Behind a servo motor's rear bearing, a round circuit board reads a magnet on the shaft's end. This part holds the board true to the shaft. Datum: the rear shield's outer face; angles run from the right, seen from behind.

- Shield: bore Ø30, free to 6.5 mm deep; M3 threads at 27 mm radius, at 90°, 215° and 325°; flat pad Ø62.
- Board: Ø54, its underside at 21 mm; three M3 screws at 22 mm radius, at 25°, 155° and 270°.
- Shaft and magnet hub: Ø18, turning at 1500 rpm, up to 18.5 mm. Two set screws in the hub, at 6.8 mm, must be reachable with the board in place.
- Keep bearing grease and dust away from the board.
- About 100 °C. 10,000 a year.

The sensor must sit on the shaft's axis, so the carrier centres itself in the shield's bore and not by its screws. A die casting in A380 gives posts and wall in one shot; foot, pilot and bore are then turned in one chucking.

The pilot is 3 mm long and 0.03 under Ø30, a close slip fit. The foot is Ø62 and 3 thick.

Three Ø7 posts rise to 21 mm and are faced together, which sets the board's height and keeps it square to the shaft. Their M3 threads are 7 deep.

The centre bore is Ø19 round the Ø18 shaft. That 0.5 mm gap lets the shaft run free but holds back most grease and dust. A round wall, 1.8 mm thick at the top and 2.9 at the foot, shields the hub and ties the posts together.

A slot in that wall, open from the top down to 4.9 mm, passes a key to the set screws. Its draft narrows it from 5 wide at the top to 4.1 at the screws' height and 4.0 at its floor. The shaft is turned to bring each one round.

The part in CadQuery (millimetres):

```python
"""Encoder carrier."""

from math import cos, radians, sin, tan
import cadquery as cq

CLEARANCE = {3: 3.4, 4: 4.5, 6: 6.6}
PITCH = {3: 0.5, 4: 0.7, 6: 1}
LEAD_IN = 0.5
STOCK = 0.5
CORE_DRAFT = 2
CARRIER_PILOT = 30
M3_THREAD, M3_DRILL = 7, 9
CARRIER_D, CARRIER_T, CARRIER_H, CARRIER_WALL_R, CARRIER_BORE, CARRIER_SPIGOT = 62, 3, 21, 20.5, 19, 3
CARRIER_SCREW_R, CARRIER_ANGLES = 27, (90, 215, 325)
POST_R, POST_D, POST_ANGLES = 22, 7, (25, 155, 270)
HUB_SCREW_Z = 3.8
KEY_GAP_W = 5


def polar(r, angle):
    return r * cos(radians(angle)), r * sin(radians(angle))


def slope(angle):
    return tan(radians(angle))


CARRIER_SCREWS, BOARD_SCREWS = [polar(CARRIER_SCREW_R, a) for a in CARRIER_ANGLES], [polar(POST_R, a) for a in POST_ANGLES]


def half_section(points):
    """A profile to revolve about z, through (r, z)."""
    return cq.Workplane("XZ").polyline(points).close()


def tapped_hole(d, thread, drill):
    """A blind tapped hole that runs from z = 0 downward, with the drill's point."""
    r = (d - PITCH[d]) / 2
    return half_section([(0, 0), (0, -drill - r * slope(20)), (r, -drill), (r, -thread), (d / 2, -thread), (d / 2, 0)]).revolve()


def at_level(shape, points, z):
    """Copies of a solid at the points, raised to z."""
    return (
        cq.Workplane("XY", origin=(0, 0, z))
        .pushPoints(points)
        .eachpoint(lambda loc: shape.moved(loc), useLocalCoordinates=True)
    )


def carrier_casting():
    """As it leaves the die, which parts at the underside of the base."""
    pilot, bore, wall, top = CARRIER_PILOT / 2 + STOCK, CARRIER_BORE / 2 - STOCK, CARRIER_WALL_R, CARRIER_H - 2
    casting = (
        half_section([
            (bore - 0.2, -CARRIER_SPIGOT - STOCK), (pilot - 0.1, -CARRIER_SPIGOT - STOCK), (pilot + 0.1, -STOCK), (CARRIER_D / 2, -STOCK), (CARRIER_D / 2 - 0.2, CARRIER_T),
            (wall, CARRIER_T), (wall - 0.4, top), (wall - 2.2, top), (wall - 2.9, CARRIER_T), (bore + 0.2, CARRIER_T)])
        .revolve()
        .edges("%CIRCLE").filter(lambda e: abs(e.radius() - wall) < 0.01).fillet(0.8)
        .edges("%CIRCLE").filter(lambda e: abs(e.radius() - (wall - 2.9)) < 0.01).fillet(1)
    )
    post = cq.Solid.makeCone(POST_D / 2 + 0.2, POST_D / 2 - 0.2, CARRIER_H + STOCK - CARRIER_T)
    casting = casting.union(at_level(post, BOARD_SCREWS, CARRIER_T))

    # A gap in the wall lets a key reach the hub's screws with the board in place
    floor = CARRIER_T + HUB_SCREW_Z / 2
    half_top = KEY_GAP_W / 2
    half_floor = half_top - (top - floor) * slope(CORE_DRAFT)
    gap = (
        cq.Workplane("YZ", origin=(wall - 5, 0, 0))
        .polyline([(-half_floor, floor), (half_floor, floor), (half_top, top), (-half_top, top)])
        .close()
        .extrude(10)
    )
    return casting.cut(gap)


def carrier_pilot_line():
    r = CARRIER_PILOT / 2 - 0.015
    return [(r - LEAD_IN, -CARRIER_SPIGOT), (r, LEAD_IN - CARRIER_SPIGOT), (r, 0)]


machined = half_section([
    (CARRIER_BORE / 2, -CARRIER_SPIGOT), *carrier_pilot_line(), (CARRIER_D, 0), (CARRIER_D, CARRIER_H), (CARRIER_BORE / 2, CARRIER_H)]).revolve()

carrier = (
    carrier_casting()
    .intersect(machined)
    .cut(cq.Workplane("XY").pushPoints(CARRIER_SCREWS).circle(CLEARANCE[3] / 2).extrude(CARRIER_H, both=True))
    .cut(at_level(tapped_hole(3, M3_THREAD, M3_DRILL).val(), BOARD_SCREWS, CARRIER_H))
)

result = carrier
```
